A small hydraulic motor stands above a bevel gearbox, shaft to shaft, and this part passes the torque between them. Both shafts have DIN 5482 17 × 14 splines with nine teeth, 24 mm long; their ends are 1 mm apart, and the 20 mm collars behind them 49 mm. The pair is centred by spigots in 42 mm bores, through which the part is also fitted. Torque reaches 50 N m when the auger jams, in both directions, at up to 400 r/min, in a grease-packed housing. Forty are made a year.

Two splined shafts on one line need only a sleeve with one spline right through. That lets the bore be broached in a single pass after reaming. The broach must have the involute flanks of DIN 5482 17 × 14; the model draws them straight, and a bore cut so would touch the shafts' teeth only along lines.

The length is 47.5 mm, leaving 1.5 mm between the collars, so neither shaft is pushed endways. At least 22 mm of each spline stays engaged. In a jam, nine flanks 1.25 mm high at 7.6 mm radius carry 50 N m at about 26 MPa, low enough for a joint that reverses often.

The outside is 30 mm. Over the 17 mm spline that leaves 6.5 mm of wall, where the torsion is only 11 MPa, and it passes the 42 mm bores with 6 mm to spare all round. The steel is 42CrMo4, turned from bar. Nickel plating protects it if water ever gets into the grease.

The model, in build123d:

```python
"""Spline sleeve. Joins the tool motor to the bevel box."""

import math
from build123d import *

LEAD = 0.5
RUN = 0.04
SHAFT_L = 24
SLEEVE_D = 30
SPLINES = 9
SPLINE_HUB = (14, 17)
SPLINE_TOOTH = (13, 3.8, 25)
SLEEVE_L = 2 * SHAFT_L - 0.5


def half_section(*points):
    """Half the section of a round piece, from (diameter, z) or (diameter, z, "c" for a chamfer or "r" for a radius, size)."""
    with BuildSketch(Plane.XZ) as shape:
        Polygon(*[(p[0] / 2, p[1]) for p in points], align=None)
        for d, z, how, size in (p for p in points if len(p) == 4):
            (chamfer if how == "c" else fillet)(shape.vertices().sort_by_distance((d / 2, z, 0))[0], size)
    return shape.sketch


def broken(d, z, size=LEAD):
    return d, z, "c", size


def bushing(outside, bore, length, flange_d=0, flange_t=0):
    """A sleeve up from z = 0, with its flange below."""
    foot = [broken(bore, -flange_t), broken(flange_d, -flange_t), (flange_d, 0), (outside, 0)] if flange_t else [broken(bore, 0), broken(outside, 0)]
    with BuildPart() as sleeve:
        revolve(half_section(*foot, broken(outside, length), broken(bore, length)), Axis.Z)
    return sleeve.part


def spline_tooth(tip_d, play=0):
    """The corners of the tooth that lies on +x; its flanks are drawn straight, where DIN 5482 has involutes."""
    foot, width, slope = SPLINE_TOOTH
    half = [(x, width / 2 + play - (x - foot / 2) * math.tan(math.radians(slope))) for x in (foot / 2, tip_d / 2)]
    return [*((x, -y) for x, y in half), *half[::-1]]


def spline(diameters, length, play=0):
    with BuildPart() as shaft:
        with BuildSketch():
            Circle(diameters[0] / 2)
            with PolarLocations(0, SPLINES):
                Polygon(*spline_tooth(diameters[1], play), align=None)
        extrude(amount=length)
    return shaft.part


with BuildPart() as sleeve:
    add(bushing(SLEEVE_D, SPLINE_HUB[0], SLEEVE_L))
    add(spline(SPLINE_HUB, SLEEVE_L, RUN), mode=Mode.SUBTRACT)

result = sleeve.part
```
